This is the driven hinge arm of an instrument's lid. Lengths are from the hinge axis with the lid shut; sideways, from mid-width.

1. Room: 56 to 76 mm to the right.
2. A 7.99 mm hinge pin comes in from outside, as far as 66 mm.
3. A driver, 6 mm thick, turns at 57 to 63 mm: a 16 mm hub and, 24 mm forward, an 8 mm round tip. It gives up to 4 N m and may run 0.7 mm off the axis.
4. The lid's mounting pad is 12.5 mm above, 14.5 to 46.5 mm forward. Behind it the ceiling is 22.5 mm above. The lid's floor is 9 mm below and ends 10.5 mm forward. Two screws from below hold the arm to the pad: an M4, 32.5 mm forward and 68 mm to the right, and an M3 that also passes through the floor, 19.5 mm forward and 66 mm to the right.
5. The deck's rear edge, 13 mm behind and 17 mm below, must stop the lid 18.5 degrees past upright.
6. Past upright, the arm presses down a lever with 49 N, sliding on it. The lever is 3 mm wide, at 63.6 mm; its crown is 12.4 mm below and 4.5 mm behind.
7. 1,000 a year.

Drive, end stop and lever all act on this one arm, so I milled it from solid 6061-T6, 19 mm wide. Hard anodising protects the face that slides on the lever.

**Drive.** The inner face has a pocket 7 mm deep, shaped like the driver but larger. Only the round tip touches, in a slot 8.3 mm wide, so a shaft slightly off the axis doesn't strain the bearings. The tip pushes with 4 N m / 24 mm = 167 N. The price is 0.3 mm of play, or 0.7 degrees.

**Flat back.** It lies 12 mm from the axis. With the lid upright it faces down, 0.4 mm above the lever, and swinging further presses the lever. It extends 22.2 mm from the axis, because it meets the deck's edge 17.7 mm along. A back shorter than that would miss the stop.

**Seat.** The forward arm bears on the lid's pad. The taller rear part stays 0.3 mm under the ceiling, so the two levels can't fight.

**Pin.** It slides 9.5 mm into a reamed bore, and an M5 set screw from above holds it. Bore and thread must be plugged during anodising: a hard layer 0.05 mm thick would close the bore by about 0.05 mm, and the pin has only 0.01 mm to spare.

The model, in OpenSCAD:

```openscad
// Hinge arm, or knuckle, with the lid shut. Its pocket takes the driver, or drive
// dog; its flat back presses the lever. Front is -x, right is -y, up is +z.
// The hinge axis lies at x = 104.5, z = 130; y = 0 is the middle of the arm,
// 66 mm to the right of mid-width.

$fn = 96;
eps = 0.01;

RIGHT = -1;
SHEET = 2.5;
INNER_R = 3.5;
CLEAR_M3 = 3.4;
CLEAR_M4 = 4.5;
HINGE_X = 104.5;
HINGE_Z = 130;
KNUCKLE_R = 12;
KNUCKLE_Y = 66;
KNUCKLE_W = 19;
SHAFT_D = 8;
SET_SCREW_D = 5;
SET_SCREW_Y = 4.5;
DOG_HUB = 8;
DOG_ARM = 24;
DOG_TIP = 4;
DOG_POCKET = 7;
LID_Z = 118.5;
CEILING = 152.5;
LID_INSIDE = LID_Z + SHEET;
OPENING_X = 63;
KNUCKLE_TOP = CEILING - 0.3;  // the lid seats on its pads alone
BOSS_Z = 142.5;

KNUCKLE_SCREW = [72, 68];
LID_REAR_SCREW_X = 85;

s = RIGHT;
step = 94;
back = HINGE_X + KNUCKLE_R;
inner = -s * KNUCKLE_W / 2;

// Vertical hole, open at the bottom.
module bore_up(d, depth) {
    translate([0, 0, -eps]) cylinder(d = d, h = depth + eps);
}

// Clearance hole with the seat of an ISO 10642 head.
module sunk(size, clear, depth) {
    sink = 2.24 * size;
    bore_up(clear, depth);
    translate([0, 0, -eps])
        cylinder(d1 = sink + 2 * eps, d2 = clear, h = (sink - clear) / 2 + eps);
}

module knuckle_bore() {
    translate([HINGE_X, 0, HINGE_Z])
        rotate([90, 0, 0])
            cylinder(d = SHAFT_D, h = KNUCKLE_W + 2, center = true);
}

// For the screws.
module knuckle_holes() {
    translate([KNUCKLE_SCREW[0], s * (KNUCKLE_SCREW[1] - KNUCKLE_Y), LID_INSIDE])
        sunk(4, CLEAR_M4, 23);
    translate([LID_REAR_SCREW_X, 0, LID_INSIDE])
        bore_up(CLEAR_M3, 23);
    // set screw, down into the hinge pin's bore
    translate([HINGE_X, s * SET_SCREW_Y, KNUCKLE_TOP - 21.2])
        cylinder(d = SET_SCREW_D, h = 21.2 + eps);
}

// Side view, x-z.
module profile() {
    // rounds the inner corners only
    offset(r = -INNER_R) offset(delta = INNER_R) {
        polygon([
            [OPENING_X, LID_INSIDE], [HINGE_X, LID_INSIDE],
            [HINGE_X, HINGE_Z], [back, HINGE_Z],
            [back, KNUCKLE_TOP], [step, KNUCKLE_TOP],
            [step, BOSS_Z], [OPENING_X, BOSS_Z]
        ]);
        translate([HINGE_X, HINGE_Z]) circle(KNUCKLE_R);
    }
}

// Room for the drive dog: its hub and its arm.
module dog_profile() {
    length = DOG_ARM + DOG_TIP + 0.8;
    half = DOG_TIP + 0.15;
    translate([HINGE_X, HINGE_Z]) {
        circle(DOG_HUB + 0.8);
        offset(r = DOG_TIP)
            translate([-length + DOG_TIP, -half + DOG_TIP])
                square([length - 2 * DOG_TIP, 2 * (half - DOG_TIP)]);
    }
}

difference() {
    rotate([90, 0, 0])
        linear_extrude(KNUCKLE_W, center = true) profile();
    translate([0, inner + eps, 0])
        rotate([90, 0, 0])
            linear_extrude(DOG_POCKET + eps) dog_profile();
    knuckle_bore();
    knuckle_holes();
}
```
